Dust must be kept from an optical encoder at the back of a 40 mm servo motor, and the same enclosure carries the encoder's cable outlet. Rearward from its seat on the bracket: a 34.95 mm spigot rises 2.5 with a 1 mm O-ring at its root; the encoder fills radius 16.9 up to 13.4, and only its socket, on the cable side, reaches 15.8; M2 x 18 screws pass notches in the encoder and enter the bracket at radius 14.6, at 90° and 260° anticlockwise from the cable side, seen from behind. On the cable side the outlet, 17 x 19.5, sits 20 from the axis, centred at 9, with M2 screws at 14.9 (5.2 toward 270°) and 3.6 (5.4 toward 90°). A plug, 10 x 3.4, must pass to a socket at 13.7, 2.5 toward 90°. It may be 25 deep. It sees 95 °C, IP40 and a 50 N cable pull; casting dies open straight, and 50,000 are needed yearly.

A closed cup with threads in its side suits an A380 die casting, drafted 1.2° inside and out. It is 18.5 mm deep with a 1.6 mm end, which leaves 1.1 mm over the encoder.

The outside is round, 19.9 mm in radius, with a flat about 23 mm wide for the outlet. That flat is milled. So is the plug's window, 4.8 x 11.2 mm, because a die that opens straight can't form it. The outlet's threads go right through the wall.

At the rim a 35 mm bore centres the cover on the spigot. A wider step, 36.6 mm across and 1.4 deep, holds the O-ring. It leaves (36.6 - 34.95) / 2 = 0.83 mm for a 1 mm cord, so the ring is squeezed by 0.17 mm.

The long screws pass bosses inside the room, and their heads sit in pockets 2.1 mm deep. As the screws are 170° apart, the cover fits one way only, with the window at the socket.

The part in FreeCAD (millimetres):

```python
"""Cover."""

import FreeCAD as App
import Part
from FreeCAD import Vector
import math

SQUARE = 40
FRONT_L, FRAME_L, REAR_L, COVER_L = 8, 39.5, 11.5, 18.5
REAR_AT = FRONT_L + FRAME_L
COVER_AT = REAR_AT + REAR_L
LEAD_IN = 0.3
STOCK, PAD_STOCK = 0.5, 0.7  # left on the castings for machining
CORE_DRAFT = 2.5
COVER_DRAFT = 1.2
SMALL_SCREW, SMALL_CLEAR = (2, 6), 2.4
SIDE_THREAD_L = 5.5  # the holes on the cable side are tapped through the wall
SEAL_WASHER = (2.2, 5, 0.3)
SPIGOT_D, SPIGOT_L = 35, 2.5  # carries the encoder and centres the cover
PLATFORM = REAR_L + SPIGOT_L
ENCODER_AT = REAR_AT + PLATFORM
TOWER_H = 5.2
RECEIVER_T = 0.9
SLIT_T = 0.5
DISC_T = 0.8
DISC_GAP = 0.2
FLOAT_ROOM = 0.5
DISC_AT = ENCODER_AT + TOWER_H + FLOAT_ROOM
BOARD_AT = DISC_AT + DISC_T + DISC_GAP + SLIT_T + RECEIVER_T
BOARD_T = 1
SOCKET_Y = 2.5
SOCKET_SIZE = (5.35, 11, 4.2)
COVER_R, COVER_FLAT_W, COVER_EDGE_R = 19.9, 23.8, 0.8
COVER_END = 1.6
COVER_ROOM_R = 17.2
SEAL_BORE = 36.6
SEAL_L = 1.4
COVER_SCREW_R, COVER_SCREW_ANGLES, HEAD_SUNK, COVER_BOSS_D = 14.6, (90, 260), 2.1, 8.2  # uneven, so it fits one way only
ENCODER_OUTLET_AT = 68
ENCODER_OUTLET_SCREWS = ((5.9, 5.2, 0), (-5.4, -5.4, 180))
WINDOW, WINDOW_DEPTH = (4.8, 11.2, 1.6), 6  # in the cover, for plugging in from outside: long, wide, corner radius
WINDOW_AT = (BOARD_AT + BOARD_T + SOCKET_SIZE[2] / 2 - ENCODER_OUTLET_AT, -SOCKET_Y)


def polar(radius, angle, z=0):
    return Vector(radius * math.cos(math.radians(angle)), radius * math.sin(math.radians(angle)), z)


def ring_of(radius, angles, z=0):
    return [polar(radius, angle, z) for angle in angles]


def slope(angle, length):
    return length * math.tan(math.radians(angle))


def wire_of(*curves):
    return Part.Wire([curve.toShape() for curve in curves])


def half_section(*points):
    """Half an axial section, through (radius, z)."""
    corners = [Vector(radius, 0, z) for radius, z in points]
    return Part.Face(Part.makePolygon(corners + corners[:1]))


def radial_slots(radius, angles, width, z):
    """Slots that are round about the given places, and run outward from there."""
    r, end = width / 2, radius + 4
    a, b = Vector(radius, -r, z), Vector(end, -r, z)
    c, d = Vector(end, r, z), Vector(radius, r, z)
    slot = wire_of(
        Part.LineSegment(a, b),
        Part.Arc(b, Vector(end + r, 0, z), c),
        Part.LineSegment(c, d),
        Part.Arc(d, Vector(radius - r, 0, z), a),
    )
    return [slot.rotated(Vector(0, 0, 0), Vector(0, 0, 1), angle) for angle in angles]


def on_side(z):
    """An outlet's frame on the cable side."""
    turn = App.Rotation(Vector(0, 0, 1), Vector(0, -1, 0), Vector(1, 0, 0), "ZXY")
    return App.Placement(Vector(SQUARE / 2, 0, z), turn)


def cover_outline(z, inset=0):
    """The round cover with its flat pad, all corners rounded."""
    corner_r = 1.5
    r = COVER_R - inset
    inner_r, outer_r = corner_r + inset, corner_r - inset
    # centres of the roundings beside the pad and at its corners
    inner_y = COVER_FLAT_W / 2 + corner_r
    inner_x = math.sqrt((COVER_R + corner_r) ** 2 - inner_y ** 2)
    outer_x = SQUARE / 2 + PAD_STOCK - corner_r
    outer_y = COVER_FLAT_W / 2 - corner_r
    angle = math.degrees(math.atan2(inner_y, inner_x))
    inner, outer = Vector(inner_x, inner_y, z), Vector(outer_x, outer_y, z)
    p = [
        polar(r, angle, z),
        inner + polar(inner_r, (angle + 450) / 2),
        inner + Vector(0, -inner_r, 0),
        outer + Vector(0, outer_r, 0),
        outer + polar(outer_r, 45),
        outer + Vector(outer_r, 0, 0),
    ]
    q = [Vector(point.x, -point.y, point.z) for point in p]
    return wire_of(
        Part.Arc(p[0], p[1], p[2]),
        Part.LineSegment(p[2], p[3]),
        Part.Arc(p[3], p[4], p[5]),
        Part.LineSegment(p[5], q[5]),
        Part.Arc(q[5], q[4], q[3]),
        Part.LineSegment(q[3], q[2]),
        Part.Arc(q[2], q[1], q[0]),
        Part.Arc(q[0], Vector(-r, 0, z), p[0]),
    )


def cover_casting():
    """The cover as it leaves the die, which parts at its rim."""
    roof = COVER_L - COVER_END
    room_r = COVER_ROOM_R + 0.1
    room = Part.makeCone(room_r, room_r - slope(COVER_DRAFT, roof + STOCK), roof + STOCK, Vector(0, 0, -STOCK))
    room = room.makeFillet(1, [e for e in room.Edges if e.CenterOfMass.z > roof - 0.01])
    boss_l = HEAD_SUNK + 0.2
    boss_end_d = COVER_BOSS_D - 2 * slope(2 * CORE_DRAFT, boss_l)
    ends = radial_slots(COVER_SCREW_R, COVER_SCREW_ANGLES, boss_end_d, roof - boss_l)
    roots = radial_slots(COVER_SCREW_R, COVER_SCREW_ANGLES, COVER_BOSS_D, roof)
    for end, root in zip(ends, roots):
        room = room.cut(Part.makeLoft([end, root], True, True))

    casting = Part.makeLoft(
        [cover_outline(-STOCK), cover_outline(COVER_L, slope(COVER_DRAFT, COVER_L + STOCK))], True, True)
    casting = casting.makeFillet(COVER_EDGE_R, [e for e in casting.Edges if e.CenterOfMass.z > COVER_L - 0.01])
    casting = casting.cut(room)
    head_r = SEAL_WASHER[1] / 2 + 0.4
    for place in ring_of(COVER_SCREW_R, COVER_SCREW_ANGLES, COVER_L - HEAD_SUNK):
        casting = casting.cut(Part.makeCone(head_r - slope(2 * CORE_DRAFT, HEAD_SUNK), head_r, HEAD_SUNK, place))
    return casting


def window_outline(over=0, z=0):
    long, wide, r = WINDOW[0] / 2 + over, WINDOW[1] / 2 + over, WINDOW[2] + over
    corners = []
    for x, y, start in ((1, 1, 0), (-1, 1, 90), (-1, -1, 180), (1, -1, 270)):
        centre = Vector(WINDOW_AT[0] + x * (long - r), WINDOW_AT[1] + y * (wide - r), z)
        corners.append([centre + polar(r, start + turn) for turn in (0, 45, 90)])
    curves = []
    for corner, following in zip(corners, corners[1:] + corners[:1]):
        curves.append(Part.Arc(*corner))
        curves.append(Part.LineSegment(corner[2], following[0]))
    return wire_of(*curves)


seal_r, spigot_r, depth = SEAL_BORE / 2, SPIGOT_D / 2, SPIGOT_L + STOCK
cover = cover_casting()
# rim, seat of the seal and bore for the spigot
rim = half_section((0, -1), (SQUARE, -1), (SQUARE, 0), (seal_r + LEAD_IN, 0), (seal_r, LEAD_IN), (seal_r, SEAL_L),
                   (spigot_r, SEAL_L), (spigot_r, depth), (0, depth))
cover = cover.cut(rim.revolve(Vector(0, 0, 0), Vector(0, 0, 1), 360))
for place in ring_of(COVER_SCREW_R, COVER_SCREW_ANGLES, COVER_L):
    cover = cover.cut(Part.makeCylinder(SMALL_CLEAR / 2, COVER_END + HEAD_SUNK + 1, place, Vector(0, 0, -1)))
# cable side: milled seat, two tapped holes, and the window with its lead-in
seat = on_side(ENCODER_OUTLET_AT - COVER_AT)
side_cuts = [Part.makeBox(SQUARE, SQUARE, 1, Vector(-SQUARE / 2, -SQUARE / 2, 0))]
for x, y, _ in ENCODER_OUTLET_SCREWS:
    side_cuts.append(Part.makeCylinder(SMALL_SCREW[0] / 2, SIDE_THREAD_L, Vector(x, y, -SIDE_THREAD_L)))
side_cuts.append(Part.Face(window_outline(0, -WINDOW_DEPTH)).extrude(Vector(0, 0, WINDOW_DEPTH)))
side_cuts.append(Part.makeLoft([window_outline(0, -LEAD_IN), window_outline(LEAD_IN)], True, True))
for tool in side_cuts:
    cover = cover.cut(tool.transformed(seat.toMatrix()))

result = cover.removeSplitter()
Part.show(result)
```
